A safety laser scanner stands in each corner of a mobile robot, above a swivelling caster. Design its stand.

Datum: the scanner's vertical axis and the top of the robot's floor plate; x points out through the corner.
- Scanner: 0.6 kg, underside 63 mm above the floor plate. Four M3 x 30 screws on a 47 mm square come from above; their heads bear 26 mm above the underside.
- The caster's wheels sweep in from the robot's middle as far as x = -14, up to 44 mm above the floor plate in the front corners, and up to 55 in the rear ones, where the casters rise and fall on rockers. The floor plate is cut away there.
- The corner's cover is at x = 38.8. A post for its screws, 35 mm high, is welded to the floor plate on one side of the stand, at +y or -y depending on the corner. Its nearest edge is at x = 28.6, 39.95 mm from the x axis.
- The floor plate takes M4 screws, driven from above before the scanner is fitted.

The scanner's view must stay level over floor joints. Indoors, 200 a year.

The caster sweeps under the scanner's inner half, so the support has to stand on the outer side, just inside the cover. That makes a C: a foot on the floor, a web at x = 34 and a shelf reaching back over the wheels. The foot starts at x = 10, well clear of the sweep, and the shelf's underside is 60 mm up, above the wheels' 44 in front and 55 at the rear. The M3 screws end 1 mm below the shelf, which leaves 4 mm over the rear wheels.

It is one strip of 3 mm DC01, laser-cut with two bends. The thickness keeps the overhanging shelf stiff under 0.6 kg and gives the M3 screws six turns of thread, so no nuts are needed below. The two outer M3 holes end only 3 mm from the start of the bend, which would pull them out of round, so all four are drilled and tapped after bending.

The shelf is 56 mm wide, but the foot is 76, with its screws 68 mm apart. A driver passes straight down beside the shelf. The web tapers between the two widths, so it stays broad at the bottom, where swaying bends it most.

The cover's post limits the foot and the lower web to that width. At 80 mm their edge would be 40 mm from the middle, and run 0.05 mm into the post at 39.95. At 76 mm it is 38 from the middle and clears the post by 1.95 mm. The screws' 7.6 mm heads reach 37.8 mm, so they still bear fully on the foot.

The part in CadQuery (millimetres):

```python
"""Scanner bracket."""

import cadquery as cq

CLEAR = {3: 3.4, 4: 4.5, 5: 5.5, 6: 6.6, 8: 9, 10: 11}  # ISO 273 clearance holes
SKIRT_Z = 25
PLATE_T = 6
BRACKET_T = 3
FLOOR_Z = SKIRT_Z + PLATE_T
SCANNER_BASE = 56
SENSOR_EDGE = 4.5
SCANNER_Z = 94
SCANNER_WEB = 34
SENSOR_FOOT = 24
SENSOR_FOOT_W = 76  # clears the cover's post by 1.95
SENSOR_FOOT_SCREWS = 68
FOOT_SCREW_IN = 16

base = SCANNER_BASE
web = SCANNER_WEB
z = SCANNER_Z

t, top = BRACKET_T, z - FLOOR_Z
section = [
    (web - SENSOR_FOOT, 0),
    (web, 0),
    (web, top),
    (-base / 2, top),
    (-base / 2, top - t),
    (web - t, top - t),
    (web - t, t),
    (web - SENSOR_FOOT, t),
]
half = [(SENSOR_FOOT_W / 2, 0), (SENSOR_FOOT_W / 2, 20), (base / 2, 45), (base / 2, top)]
outline = cq.Workplane("YZ").polyline(half + [(-y, z) for y, z in half[::-1]]).close().extrude(base, both=True)

bracket = (
    cq.Workplane("XZ")
    .polyline(section)
    .close()
    .extrude(SENSOR_FOOT_W / 2, both=True)
    # inside and outside of the two bends
    .edges("|Y and >>X[-2]")
    .fillet(t)
    .edges("|Y and >X")
    .fillet(2 * t)
    .intersect(outline)
)

bracket = (
    bracket.copyWorkplane(cq.Workplane("XY"))
    .pushPoints([(web - FOOT_SCREW_IN, s * SENSOR_FOOT_SCREWS / 2) for s in (1, -1)])
    .circle(CLEAR[4] / 2)
    .cutBlind(t)
)

# M3, drilled and tapped after bending
pitch = base - 2 * SENSOR_EDGE
bracket = (
    bracket.copyWorkplane(cq.Workplane("XY", origin=(0, 0, top)))
    .rarray(pitch, pitch, 2, 2)
    .circle(3 / 2)
    .cutBlind(-t)
)

result = bracket
```
